An unused port on an outdoor fibre box needs a closure that keeps out 0.1 bar of water, opens by a gloved finger under 30 N and cannot be lost; 140,000 are made a year, for -20 to +70 °C and full sun. Along the port's axis from the wall, the metal port has a shoulder 31 mm across up to 2.5 mm, a flange 33 mm across up to 5 mm, a collar 30 mm across up to 6 mm, a neck 24.4 mm across up to 7.5 mm, and an M26 x 1 thread up to its end face at 12 mm, with a 21 mm bore in which a key begins 2.5 mm down. The next port's axis is 37.5 mm to the side, the box's joint is 26 mm above the axis and the mounting surface 30 mm below; the mould may have one slide.

Cap, strap and ring are one piece of silicone, which stays soft in the cold and stands sunlight. It is compression moulded.

A spigot 21.6 mm across seals the 21 mm bore. It goes in 2 mm and so stops 0.5 mm short of the key. The skirt's 25.6 mm bore stretches 1.6% over the thread, and a bead, ramped both ways, snaps into the neck behind it. Water pressure only pushes the cap further on. Air shut in the box pushes it off: warmed from 20 to 70 °C it gains 0.17 bar, which is 6 N on the 21 mm bore. One core forms spigot, seat and bead, so no flash line crosses them.

The ring turns on the 31 mm shoulder and is held by the flange, over which it can be stretched. That takes only 5.8%, so a sharp pull on an open cap may bring the ring off too. Its 37 mm outside clears the next port's. A tab reaches 26 mm below the axis for the finger, and the strap loops 24.5 mm above it, under the box's joint.

The strap is moulded folded and only 1.2 mm thick, so it pulls back weakly, but an open cap may still fall against the lead. The opening force needs a test. So does the hold: the wet cap must stay on at 70 °C with 0.17 bar in the box, and a sharp pull on the open cap must not bring the ring off.

The part in CadQuery (millimetres):

```python
"""Cap. Drawn shut: skirt and spigot stand into the metal port by what they are squeezed."""

import cadquery as cq

PLAY = 0.2
STOP_D = 31
FLANGE_D = 33
COLLAR_TOP = 6
NOSE_D = 26
NOSE_TOP = 12
NOSE_BORE = 21
RELIEF_W = 1.5
BREAK = 0.5
RING_D, RING_T, RING_RIM = 37, 2.4, 3  # just under the ports' pitch, so that neighbours don't press on each other
CAP_D, CAP_TOP, CAP_T, CAP_R = 30, 16, 2, 0.8
CAP_GRIP, BEAD = 0.2, 0.6  # the skirt grips the thread and its bead, ramped both ways, snaps behind it
SPIGOT_GRIP, SPIGOT_H, SPIGOT_T = 0.3, 2, 1.5  # seals the bore
STRAP_W, STRAP_T, STRAP_TOP, STRAP_FOLD = 10, 1.2, 24.5, 7.5
TAB_W, TAB_L, PIP_D, PIP_H = 9, 26, 3, 0.8
FACE_D, FACE_GROOVE = 25, 0.8
RELIEF_TOP = COLLAR_TOP + RELIEF_W

skirt, bead, bore = COLLAR_TOP + PLAY, NOSE_D / 2 - BEAD, NOSE_D / 2 - CAP_GRIP
spigot, lip, roof = NOSE_BORE / 2 + SPIGOT_GRIP, NOSE_TOP - SPIGOT_H, CAP_TOP - CAP_T
cap = (
    cq.Workplane("XZ")
    .polyline([
        (0, roof), (spigot - SPIGOT_T, roof), (spigot - SPIGOT_T, lip), (spigot - BREAK, lip), (spigot, lip + BREAK),
        (spigot, NOSE_TOP), (bore, NOSE_TOP), (bore, RELIEF_TOP), (bead, RELIEF_TOP - (bore - bead)), (bead, skirt + BREAK),
        (bead + BREAK, skirt), (CAP_D / 2, skirt), (CAP_D / 2, CAP_TOP), (0, CAP_TOP),
    ])
    .close()
    .revolve(360, (0, 0), (0, 1))
    .faces(">Z").edges().fillet(CAP_R)
)
groove = cq.Workplane("XZ").moveTo(FACE_D / 2, CAP_TOP).circle(FACE_GROOVE / 2).revolve(360, (0, 0), (0, 1))
cap = cap.cut(groove)

inner, rim = (STOP_D + PLAY) / 2, FLANGE_D / 2 + PLAY
ring = (
    cq.Workplane("XZ")
    .polyline([
        (inner, 0), (RING_D / 2, 0), (RING_D / 2, RING_RIM - BREAK), (RING_D / 2 - BREAK, RING_RIM), (rim, RING_RIM),
        (rim, RING_T), (inner, RING_T),
    ])
    .close()
    .revolve(360, (0, 0), (0, 1))
)

apex, foot, head = STRAP_TOP - STRAP_T / 2, RING_RIM / 2, CAP_TOP - CAP_T / 2
fold, half = apex - STRAP_FOLD, STRAP_T / 2
strap = (
    cq.Workplane("YZ")
    .moveTo(RING_D / 2 - 1, foot - half)
    .lineTo(fold + foot, foot - half)
    .tangentArcPoint((apex + half, STRAP_FOLD), relative=False)
    .tangentArcPoint((fold, head + half), relative=False)
    .lineTo(CAP_D / 2 - 2 * CAP_R, head + half)
    .lineTo(CAP_D / 2 - 2 * CAP_R, head - half)
    .lineTo(fold, head - half)
    .tangentArcPoint((apex - half, STRAP_FOLD), relative=False)
    .tangentArcPoint((fold + foot, foot + half), relative=False)
    .lineTo(RING_D / 2 - 1, foot + half)
    .close()
    .extrude(STRAP_W / 2, both=True)
)

tab = (
    cq.Workplane("XY", origin=(0, -CAP_D / 2, roof))
    .slot2D(2 * TAB_L - CAP_D, TAB_W, 90)
    .extrude(CAP_T)
    .cut(cq.Workplane("XY", origin=(0, 0, roof)).circle(CAP_D / 2 - CAP_R - PLAY).extrude(CAP_T))
)
pip = cq.Workplane(obj=cq.Solid.makeCone(PIP_D / 2, PIP_D / 4, PIP_H, pnt=cq.Vector(0, TAB_W / 2 - TAB_L, CAP_TOP)))

result = cap.union(strap).union(ring).union(tab).union(pip)
```
